A steel coil hangs on an overhung spindle, whose bearing tube passes through the two upright walls of a box pedestal. This part is the wall nearer the coil. Sizes run sideways (x) from the spindle's axis and upward (z) from the base.

- Bearing tube: 220 mm outside, axis at z 920, slid in once the wall stands.
- Load: a 3 t coil, its middle 376 mm in front of this wall. The other wall is 470 mm behind.
- A bent shell forms the pedestal's ends and top behind the wall. Its outside runs from x -193 to 920 and up to z 1135, with 16 mm corner radii.
- A cabinet wall lies against the front from x 767 on. A hose grommet in it, at x 860 and z 955, has a flange 46 mm across that stands 2 mm into this wall.
- Yearly need: 120.

This wall is the fulcrum of the overhung coil, so it carries more than the coil weighs: 29.4 kN x 846/470 = 53 kN, pressing down. At 8 mm thick it takes that at 53,000/(220 x 8) = 30 MPa under the tube, which suits plain S235.

It is one flat laser-cut plate, so the outline and every hole come from a single cut with no tooling. The outline follows the shell's outside, 1113 x 1135 mm with 16 mm top corners. The wall therefore covers the shell's edges and ends flush with it.

The tube's hole is 220.4 mm. That leaves 0.2 mm all round, enough to slide the tube in and little enough for a weld to bridge.

The hose hole is 50 mm, 2 mm clear of the grommet's flange all round. In a hole under 46 mm the flange could not lie against the cabinet wall.

Two 14 mm holes lie low in the plate.

CAD program (build123d, mm):

```python
"""Pedestal front, drawn lying flat: y is the height above the base, and z points toward the coil."""

from math import acos, sin, tan
from build123d import *

AXIS_Z = 1025
TUBE = 90
FOOT_T = 15
BASE_TOP = FOOT_T + TUBE
WALL_T = 8
SHELL_T = 6
SHELL_R = 10
PED_X0, PED_X1, PED_H = -193, 920, 1135
PED_AXIS = AXIS_Z - BASE_TOP
PED_SPARE_HOLES = [(-100, 130), (72, 85)]
HOSE_PORT = (860, 955)  # x and height of the hoses' way from cabinet to pedestal
HOUSING_D = 220
GROMMET_D = 40
CUT = Mode.SUBTRACT


def contour(*corners, mode=Mode.ADD):
    """Sketches a closed outline; a corner's third value is its radius."""
    runs = []
    for before, here, after in zip(corners[-1:] + corners[:-1], corners, corners[1:] + corners[:1]):
        p = Vector(here[:2])
        if len(here) == 2:
            runs.append([p])
            continue
        a, b = (Vector(before[:2]) - p).normalized(), (Vector(after[:2]) - p).normalized()
        half, r = acos(a.dot(b)) / 2, here[2]
        runs.append([p + a * r / tan(half), p + (a + b).normalized() * (r / sin(half) - r), p + b * r / tan(half)])
    edges = []
    for run, following in zip(runs, runs[1:] + runs[:1]):
        if len(run) == 3:
            edges.append(Edge.make_three_point_arc(*run))
        if (run[-1] - following[0]).length > 1e-6:
            edges.append(Edge.make_line(run[-1], following[0]))
    add(Face(Wire(edges)), mode=mode)


def sheet_faces(line, t, radius):
    """The two faces of bent sheet that lies to the left of line. radius, or a corner's third value, is the inner one."""
    ways = [(Vector(b[:2]) - Vector(a[:2])).normalized() for a, b in zip(line, line[1:])]
    near, far = [], []
    for p, a, b in zip(line, ways[:1] + ways, ways + ways[-1:]):
        q = Vector(p[:2]) + Vector(-a.Y - b.Y, a.X + b.X) * t / (1 + a.dot(b))
        turn, r = a.cross(b).Z, p[2] if len(p) == 3 else radius
        straight = abs(turn) < 1e-9
        near.append(p[:2] if straight else (*p[:2], r + t * (turn > 0)))
        far.append((q.X, q.Y) if straight else (q.X, q.Y, r + t * (turn < 0)))
    return near, far


def pierce(d, places):
    """Round holes in a sketch."""
    with Locations(*places):
        Circle(d / 2, mode=CUT)


PED_LINE = [(PED_X1, 0), (PED_X1, PED_H), (PED_X0, PED_H), (PED_X0, 0)]

with BuildPart() as wall:
    with BuildSketch():
        contour(*sheet_faces(PED_LINE, SHELL_T, SHELL_R)[0])
        pierce(HOUSING_D + 0.4, [(0, PED_AXIS)])
        pierce(GROMMET_D + 10, [HOSE_PORT])
        pierce(14, PED_SPARE_HOLES)
    extrude(amount=WALL_T)

result = wall.part
```
